- Closes the cable end of a solar plug by squeezing a clawed ring onto the 5.7 mm lead. Needed: 2,000,000 a year, two per module.
- Datum: the housing's rear shoulder, 18.8 mm across, where tightening stops.
- Thread on the housing: M14 × 1.5, from 0 to 10 mm behind the datum.
- Ring: a 12 mm flange at 10 to 11.5 mm, then six claws to 17.2 mm. Their free backs slope at 30° to the axis, from 9.2 mm across down to 7.2 mm at the tips. They must close by 0.4 mm in diameter.
- Two opposite pawls stand 0.45 mm proud of the shoulder, 7.2 to 9.0 mm from the axis, with a ramp 1.8 mm long. They should let it tighten and stop it working loose.
- Turned by hand. It hangs in a 21 mm space between the module's glass and back plane.
- It stays under load for 30 years in sun and rain, −40 to 85 °C, round a 1500 V conductor.

Because tightening ends on a fixed shoulder, the cone inside can set the grip by its size alone. It has the claws' 30° slope but is 0.4 mm smaller in diameter, so every nut turned home closes them by the same amount.

Sixteen notches, 0.55 mm deep, are cut in the front face for the two pawls. One notch is 1.5/16 = 0.09 mm of travel, so the claws open by only 2 × 0.09 × tan 30° = 0.1 mm if the nut settles back to the last one.

The nut comes home only if the pawls can give way, because the lands between the notches must cross their full 0.45 mm with less than 0.1 mm left to travel. As drawn, they are solid with the shoulder and can't. Stopped on them, the nut leaves the cone 2 × 0.45 × tan 30° = 0.52 mm wider at the claws, more than the 0.4 mm it should close them by, so they don't grip; forced on, it crushes the pawls.

I am therefore asking the housing's designer to put each pawl on a tongue cut free from the shoulder, curved along its rim, 6 mm long and 1 mm thick, with the pawl's steep side at the free end. The shoulder is 2 mm thick, so with its front half cut away there the tongue has room to bend 0.45 mm forward. A 0.5 mm slit parts it from the thread, whose crests are cut back by 0.3 mm in line with it. Each click strains the tongue by 1.5 × 1 × 0.45/6² = 1.9%, which PA6 bears for a moment. A nut that comes home between two notches is turned back to the last one, so that the tongues don't stay bent. The claws are then closed by 0.4 − 0.1 = 0.3 mm at worst, which is 0.1 mm short of the brief. The nut's notches suit these pawls as they are.

The body is 19 mm long and 17.6 mm across, which leaves 1.8 mm of wall outside the thread at the mouth. Eight rounded ribs bring it to 18.8 mm for the fingers, inside the 21 mm space. The body's last 5 mm taper to a nose, whose 6.9 mm hole clears the lead by 0.6 mm all round.

I chose flame-retardant PA6 because the thread stays loaded for decades, and polycarbonate tends to craze under lasting stress. It is injection moulded, in black against the sun, with a core that unscrews from the thread.

CAD program (build123d, mm):

```python
"""Gland nut. z = 0 is the contact's seat inside the housing, 14 ahead of the shoulder; the lead leaves toward -z."""

from math import radians, tan
from build123d import *

DRAFT = 1
PLAY = 0.2
PLUG_D = 18.8
THREAD_D = 14
NUT_AT, THREAD_L, NUT_L, NUT_D, NUT_HOLE, NUT_NOSE = 14, 10, 19, 17.6, 6.9, 7  # behind the seat
NUT_RIBS = 8
RIB_R = 1
NOTCHES, PAWL_Y, PAWL_L, PAWL_W, PAWL_H = 16, -0.5, 1.8, 1.8, 0.45  # the nut's ratchet
PINCH_D = 12
PINCH_T = 1.5
CLAW_L = 5.7
CLAW_D = 9.8
CLAW_TIP_D = 7.2
CLAW_CLOSE = 0.4
CONE = 30
LEAN = 0.1  # step of draft and play in small mouldings


def turned(profile):
    """A solid of revolution from (diameter, z) points."""
    with BuildPart() as part:
        with BuildSketch(Plane.XZ):
            Polygon(*[(d / 2, z) for d, z in profile], align=None)
        revolve(axis=Axis.Z)
    return part.part


def ratchet(count, turn=0, play=0):
    """Saw teeth where the nut meets the housing's shoulder: sloped for tightening, steep against coming undone."""
    root = THREAD_D / 2 + PLAY - 5 * play
    with BuildPart() as part:
        with BuildSketch(*[Plane.YZ.rotated((0, 0, turn + n * 360 / count)).offset(root) for n in range(count)]):
            Polygon((PAWL_Y - PAWL_L, -NUT_AT), (PAWL_Y, -NUT_AT - PAWL_H - play), (PAWL_Y, -NUT_AT), align=None)
        extrude(amount=PAWL_W + 12 * play)
    return part.part


PINCH_AT = -NUT_AT - THREAD_L
CLAW_ROOT, CLAW_TIP = PINCH_AT - PINCH_T, PINCH_AT - PINCH_T - CLAW_L


def on_cone(d, close=0):
    """The point at this diameter on the claws' backs, or on the nut's cone that closes them."""
    return d, CLAW_TIP + (d + close - CLAW_TIP_D) / 2 / tan(radians(CONE))


NUT_BORE = [(THREAD_D, -NUT_AT), (THREAD_D, CLAW_ROOT - PLAY), on_cone(PINCH_D, CLAW_CLOSE), on_cone(NUT_HOLE, CLAW_CLOSE)]

end = -NUT_AT - NUT_L
outline = turned([(0, -NUT_AT), (PLUG_D + 1, -NUT_AT), (PLUG_D + 1, end + NUT_NOSE), (CLAW_D + 1, end), (0, end)])
bore, notches = turned([(0, -NUT_AT), *NUT_BORE, (NUT_HOLE + 2 * LEAN, end), (0, end)]), ratchet(NOTCHES, play=LEAN)
with BuildPart() as part:
    with BuildSketch(Plane.XY.offset(-NUT_AT)):
        Circle(NUT_D / 2)
        with PolarLocations(PLUG_D / 2 - RIB_R, NUT_RIBS):
            Circle(RIB_R)
    extrude(amount=-NUT_L, taper=DRAFT)
    add(outline, mode=Mode.INTERSECT)
    add([bore, notches], mode=Mode.SUBTRACT)

result = part.part
```
